Holds the cable receptacle beside the motor of a small stage and shields its soldered leads. Datum: receptacle axis at the panel's inner face; Y away from the motor, Z up.

- Receptacle: M11 × 0.75, panel hole 11.1 mm with a flat at 10.3 mm across. A socket spanner, 18 mm in outside diameter, tightens its nut from inside, before the box goes on the stage.
- Solder cups reach 7.6 mm inside and need an iron from the rear
- Two standoffs with M2.5 threads at Y −11.3, Z 7.3 and Z −14.7, behind the panel
- Five motor leads, 4.9 mm wide together, pass between these at Z −3.7
- Beside the box's open front: the motor plate, which reaches Y −7.8 from 8 to 16 mm inside the panel, and the motor, which reaches Y −14.8
- A separate 0.8 mm cover closes the rear at Y 8 and the inner end, 14.8 mm from the panel; two M2 screws from the rear
- Mounting surface at Z −18
- Cord pull 30 N, straight out
- Dry labs, 600 a year

The nut and the solder joints need an open rear, so the box is panel, roof, floor and a tab, folded from one 1.2 mm DC01 sheet. It is laser-cut, bent and zinc-plated.

The roof's underside is 9.1 mm above the axis, just clearing the 18 mm socket. The floor stays 0.6 mm off the mounting surface. The flat in the panel hole keeps the receptacle from turning.

Two lugs continue the panel to the standoffs, with a 6.5 mm gap for the leads. A 30 N pull acts 11.3 mm from their screws and nearer the upper one, which takes 20 N. Beside its hole 7.55 mm of width remains: 20 × 11.3 / (7.55 × 1.2² / 6) = 125 MPa, which mild steel still bears.

The cover screws to a tab, 6 mm wide, folded back low at the rear, out of the iron's way. Its M2 holes have three threads each, enough for a cover. Reliefs at the bends stop tearing.

CAD program (CadQuery, mm):

```python
"""Connector box. One folded sheet. z = 0 is the inside of the panel; roof, floor and the cover's tab fold back from it.

x is the brief's Y, y is the brief's Z, and z points out along the receptacle's axis.
"""

import math
import cadquery as cq

CLEAR = {1.6: 1.8, 2: 2.2, 2.5: 2.9}
DRIVE_Y, DRIVE_Z = -35, 14.3  # motor axis; like PLUG_Y and PLUG_Z in the stage's frame, whose Z = 0 is the mounting surface
PLUG_Y, PLUG_Z, PANEL_HOLE = -6.2, 18, 11.1
PANEL_FLAT = 10.3
BOX_T, BOX_R, BOX_FRONT, BOX_REAR, BOX_TOP, BOX_DEPTH, BOX_GAP = 1.2, 0.6, -7.6, 8, 10.3, 14.8, 0.3  # the roof clears an 18 mm socket
BOX_BOTTOM = 0.6 - PLUG_Z
BOX_BEND = BOX_T + BOX_R
TAB_W, TAB_L = 6, 13  # the cover is screwed to a tab low on the rear
TAB_SCREWS = [(BOX_BOTTOM + BOX_BEND + TAB_W / 2, z) for z in (-4.3, -10.3)]
LUG_END, LUG_SPAN, LUG_GAP, LUG_RELIEF, LUG_R = -14, 27.4, 6.5, 1.2, 1  # the motor's leads pass through the gap
STANDOFFS = [(17.5, 11), (17.5, -11)]
LUG_HOLES = [(DRIVE_Y + u - PLUG_Y, DRIVE_Z + v - PLUG_Z) for u, v in STANDOFFS]


def folded(plane, edge, end, thickness, radius):
    """The section of a bent sheet, from the start of its bend to its end; edge is the outside of the folded leg."""
    side = math.copysign(1, edge)
    bend = thickness + radius
    start, inside = edge - side * bend, edge - side * thickness
    diagonal = math.sqrt(0.5)
    return (
        plane.moveTo(start, 0)
        .threePointArc((start + side * radius * diagonal, radius * diagonal - radius), (inside, -radius))
        .lineTo(inside, end)
        .lineTo(edge, end)
        .lineTo(edge, -radius)
        .threePointArc((start + side * bend * diagonal, bend * diagonal - radius), (start, thickness))
        .close()
    )


def plate(x, y, length, width):
    """A rectangle of sheet, from its low corner."""
    return cq.Workplane("XY", origin=(x, y, 0)).box(length, width, BOX_T, centered=False)


def box_panel():
    """The flat of the connector box's panel, with its two lugs."""
    top, bottom, middle = BOX_TOP - BOX_BEND, BOX_BOTTOM + BOX_BEND, DRIVE_Z - PLUG_Z
    panel = (
        cq.Workplane("XY")
        .pushPoints([(LUG_END, middle + LUG_GAP / 2), (LUG_END, middle - LUG_SPAN / 2)])
        .box(BOX_FRONT - LUG_END + LUG_R, (LUG_SPAN - LUG_GAP) / 2, BOX_T, centered=False)
        .edges("|Z")
        .fillet(LUG_R)
        .union(plate(BOX_FRONT, bottom, BOX_REAR - BOX_GAP - BOX_FRONT, top - bottom))
    )
    # where the tab's bend begins, and its relief
    panel = panel.cut(plate(BOX_REAR - BOX_BEND, bottom, BOX_BEND, TAB_W))
    panel = panel.cut(plate(BOX_REAR - BOX_BEND - BOX_T / 2, bottom + TAB_W, 2 * BOX_BEND, LUG_RELIEF))
    for y, way, shift in ((top, 1, 0), (bottom, -1, -LUG_GAP)):  # bend reliefs
        panel = panel.cut(plate(BOX_FRONT - LUG_RELIEF, y - way * BOX_T / 2 + shift, LUG_RELIEF, LUG_GAP))
        panel = panel.cut(plate(BOX_FRONT, y + shift, BOX_REAR, LUG_GAP))
    panel = panel.cut(cq.Workplane("XY").pushPoints(LUG_HOLES).circle(CLEAR[2.5] / 2).extrude(BOX_T))
    flat = PANEL_HOLE / 2 - PANEL_FLAT
    half = math.sqrt((PANEL_HOLE / 2) ** 2 - flat**2)
    receptacle = (
        cq.Workplane("XY")
        .moveTo(-half, flat)
        .threePointArc((0, PANEL_HOLE / 2), (half, flat))
        .close()
        .extrude(BOX_T)
    )
    return panel.cut(receptacle)


t, rear, bottom = BOX_T, BOX_REAR - BOX_BEND, BOX_BOTTOM + BOX_BEND
box = box_panel()
for edge, side in ((BOX_TOP, BOX_REAR - BOX_GAP), (BOX_BOTTOM, rear)):  # roof and floor
    plane = cq.Workplane("YZ", origin=(BOX_FRONT, 0, 0))
    box = box.union(folded(plane, edge, BOX_GAP - BOX_DEPTH, t, BOX_R).extrude(side - BOX_FRONT))
plane = cq.Workplane("XZ", origin=(0, bottom, 0))
box = box.union(folded(plane, BOX_REAR, -TAB_L, t, BOX_R).extrude(-TAB_W))
box = box.cut(cq.Workplane("YZ", origin=(BOX_REAR, 0, 0)).pushPoints(TAB_SCREWS).circle(2 / 2).extrude(-t))

result = box
```
